A folding workbench is held open on each side by a two-link stay that is pressed down through straight, and this is its longer link, 100,000 a year, with 8 mm pivots 254 mm apart. At the knee a second link, 16 mm wide and 2.5 mm thick, runs 4.1 to 6.6 mm outside this one's inner face, with spring washers 16 mm across on its outer side. The pair must stop itself 2 to 5° past straight, fold the other way to 171°, and bear 100 N on the knee, which bends this link by 9.2 Nm there.

The stop can be part of the link, so no extra piece is needed. I take 2.5 mm strip and turn up a 10 mm flange along its upper edge, which reaches out past the second link. The flange's inner face is 9.2 mm above the pivots. That clears the 16 mm washers and leaves 1.2 mm above the second link's edge.

The flange runs on 20 mm past the knee, so the links meet at about 1.2/20, a little over 3° past straight. The lower edge stays open for folding.

The flange also stiffens the link. At the knee hole about 138 mm³ of section modulus remains, and 9.2 Nm gives 67 MPa. The stop force is 9.2 Nm / 20 mm = 460 N, and it lands on the flange's very end, so I choose S355.

Both ends are alike, so one progressive die with a single wiped flange serves left and right. The link is powder coated.

CAD program (CadQuery, mm):

```python
"""Long link. The flange runs on past the knee and lands on the short link: the stop past centre."""

import cadquery as cq

LINK_T = 2.5
PIN_HOLE = 8.4
LINK_W = 16
LINK_CORNER = 2
LONG_R = 2
LONG_L, LONG_EDGE, LONG_FLANGE, LONG_END = 254, 11.7, 10, 20

length = LONG_L
edge = LONG_EDGE
flange = LONG_FLANGE
end = LONG_END
radius = LONG_R
thickness = LINK_T
outer = radius + thickness

link = (
    cq.Workplane("YZ")
    .moveTo(edge, flange)
    .lineTo(edge, outer)
    .tangentArcPoint((edge - outer, 0), relative=False)
    .lineTo(-LINK_W / 2, 0)
    .lineTo(-LINK_W / 2, thickness)
    .lineTo(edge - outer, thickness)
    .tangentArcPoint((edge - thickness, outer), relative=False)
    .lineTo(edge - thickness, flange)
    .close()
    .extrude(length / 2 + end, both=True)
    .edges("(|Z and <Y) or (|Y and >Z)")
    .fillet(LINK_CORNER)
)

pins = (
    cq.Workplane("XY")
    .rarray(length, 1, 2, 1)
    .circle(PIN_HOLE / 2)
    .extrude(thickness)
)

result = link.cut(pins)
```
